A solar switch must stay put until its spring is wound and then turn freely, so two of these parts press from opposite sides into a plastic cam on its rotor. Measured from the rotor's axis, the cam has a 9.5 mm radius and four 90° notches whose flanks would meet at 7.4 mm (bottoms rounded to 1 mm), and the part has to move 1.5 mm between notch and rim. Its channel is 14.3 mm wide and 8 mm high, and runs from 9.5 mm out to a wall at 22.8 mm, against which a 5 mm coil spring rests that gives 22 N at 10.3 mm length and 36 N at 8.8 mm; the switch is never opened for greasing, and 200,000 parts are needed a year.

The difficulty is length. In a notch there are 14.8 mm between the nose and the wall, and the spring takes 10.3 mm of them. A solid block in front of the spring could be only 4.5 mm long and would tilt in its channel. So I make the part a fork: two legs, each 4.2 mm wide, run back 8 mm beside the spring. The body is then guided over 10.5 mm, and 0.8 mm remains behind it at full lift.

The nose has a 1.5 mm radius. In the notch its front lies at 7.4 + 0.41 x 1.5 = 8.0 mm and on the rim at 9.5 mm, which is the 1.5 mm asked for. It stands 2 mm ahead of the body, so the body clears the rim by 0.5 mm.

Sintered steel holds oil in its pores, which keeps the nose sliding on the plastic for as long as the switch stays shut. The outline is the same through the whole 7.6 mm thickness, so the powder is pressed on a single level.

The model, in OpenSCAD:

```openscad
// Plunger. A round nose, and a fork round its spring. The oil in its pores keeps the cam sliding.
// z = 0 is the nose's tip, 8 mm from the rotor's axis in a notch; z points away from the axis, toward the spring.

$fn = 96;

ROOT_R = 0.6;  // outside corners of the body
PLAY = 0.3;
NOSE_R = 1.5;
NOSE_L = 2;
PLUNGER = [14, 7.6, 12.5];
PLUNGER_SEAT = 4.5;
DETENT_D = 5;

wide = PLUNGER[0];
thick = PLUNGER[1];
long = PLUNGER[2];

// Centred on x, standing on y = 0
module rounded_rectangle(width, height, r) {
    translate([0, height / 2])
        offset(r = r)
            square([width - 2 * r, height - 2 * r], center = true);
}

module nose() {
    hull()
        for (y = [NOSE_R, PLUNGER_SEAT - NOSE_R])
            translate([0, y])
                circle(r = NOSE_R);
}

module profile() {
    difference() {
        // fillets where the nose meets the body
        offset(r = -PLAY)
            offset(delta = PLAY)
                union() {
                    translate([0, NOSE_L])
                        rounded_rectangle(wide, long - NOSE_L, ROOT_R);
                    nose();
                }
        translate([0, PLUNGER_SEAT])
            rounded_rectangle(DETENT_D + 2 * PLAY, long, PLAY);
    }
}

rotate([90, 0, 0])
    linear_extrude(height = thick, center = true)
        profile();
```
